A breaker truck is drawn 200 mm into its cabinet by a hand-cranked steel screw. This part fixes the truck to the screw. Datum: the inner face of the truck's 3 mm front sheet, on the screw's axis.

- Screw: trapezoidal, 24 mm, lead 10 mm in two starts of pitch 5, left hand, root 18.5 mm; relieved for 10 mm at datum and collar. It passes the sheet in a 25 mm hole.
- Two 6.6 mm holes lie level with the axis, 40 mm to either side, for M6 × 16 bolts from the front.
- A collar on the screw stands 232 mm behind the datum in the test position. It must meet this part after exactly 200 mm of travel.
- The truck's floor is 20 mm below the axis.
- A position switch 25 mm high stands on that floor, left of the screw as seen from the front. Its body begins 24.5 mm from the axis and 21.5 mm behind the datum; its plunger reaches in towards the screw, from 33 mm behind the datum on.
- Load: 900 N in use, and 5.8 kN if someone cranks against a locked truck.
- Greased; 1,500 a year.

Steel on steel would gall under a slow, loaded screw, so the nut is CuSn12 bronze. It is milled from bar, then bored and threaded on the lathe.

Its length follows from the stop: 232 − 200 = 32 mm, so the rear face meets the collar at the end of the travel. At either stop 22 mm engage, or 4.4 turns. With 2.5 mm of flank at 21.5 mm mean diameter they offer some 740 mm². The 900 N make 1.2 MPa, and the 5.8 kN of misuse 7.8 MPa.

A flange 98 mm wide and 12 mm thick lies on the sheet and has two M6 threads, so the bolts need no nuts inside the truck. Behind it the body narrows to 40 mm, with a 5 mm radius at the root, and so passes the position switch with 4.5 mm to spare. The switch's plunger clears the rear face by 1 mm. The nut is 34 mm high and clears the floor by 3 mm.

The bore is 19 mm and the grooves reach 24.5, so that only the flanks touch.

CAD program (FreeCAD, mm):

```python
"""Racking nut."""

from math import radians, tan
import FreeCAD as App
import Part
from FreeCAD import Vector

LEAD = 10
SCREW_D = 24
SCREW_CORE = 19
RACK_NUT = 32
RACK_NUT_BOSS = (20, 5)
RACK_NUT_FLANGE = 12
RACK_NUT_BOLT = 40
TRAPEZOID, CREST_PLAY = (1.8, 30), 0.5  # ISO 2904: width of the groove's floor, flank angle


def outline(corners, y=0):
    """A closed face through corners (x, z) at the given y."""
    points = [Vector(x, y, z) for x, z in corners]
    return Part.Face(Part.makePolygon(points + points[:1]))


def trapezoid_thread(body, crest, root, turns, places):
    """Cuts a left-hand groove of so many turns from each place on."""
    mouth = crest + (crest - root) / 10
    floor, top = (TRAPEZOID[0] / 2 + abs(d - root) / 2 * tan(radians(TRAPEZOID[1] / 2)) for d in (root, mouth))
    section = outline([(root / 2, -floor), (mouth / 2, -top), (mouth / 2, top), (root / 2, floor)])
    helix = Part.makeLongHelix(LEAD, turns * LEAD, crest / 2, 0, True)
    groove = Part.Wire(helix.Edges).makePipeShell([section.OuterWire], True, True)
    return body.cut([groove.translated(place) for place in places])


half, root = RACK_NUT_BOSS
end = RACK_NUT_BOLT + 9
nut = outline([
    (-half, RACK_NUT), (-half, RACK_NUT_FLANGE), (-end, RACK_NUT_FLANGE), (-end, 0),
    (end, 0), (end, RACK_NUT_FLANGE), (half, RACK_NUT_FLANGE), (half, RACK_NUT),
], -17).extrude(Vector(0, 34, 0))
corners = [Vector(x, 0, RACK_NUT_FLANGE) for x in (-half, half)]
nut = nut.makeFillet(root, [e for e in nut.Edges if any(e.CenterOfMass.isEqual(c, 0.001) for c in corners)])

nut = nut.cut(Part.makeCylinder(SCREW_CORE / 2, RACK_NUT + 2, Vector(0, 0, -1)))
nut = trapezoid_thread(nut, SCREW_CORE, SCREW_D + CREST_PLAY, 5, [Vector(0, 0, z + LEAD / 4) for z in (-LEAD, -LEAD / 2)])
nut = nut.cut([Part.makeCylinder(6 / 2, RACK_NUT + 1, Vector(x, 0, -1)) for x in (-RACK_NUT_BOLT, RACK_NUT_BOLT)])

result = nut
Part.show(result)
```
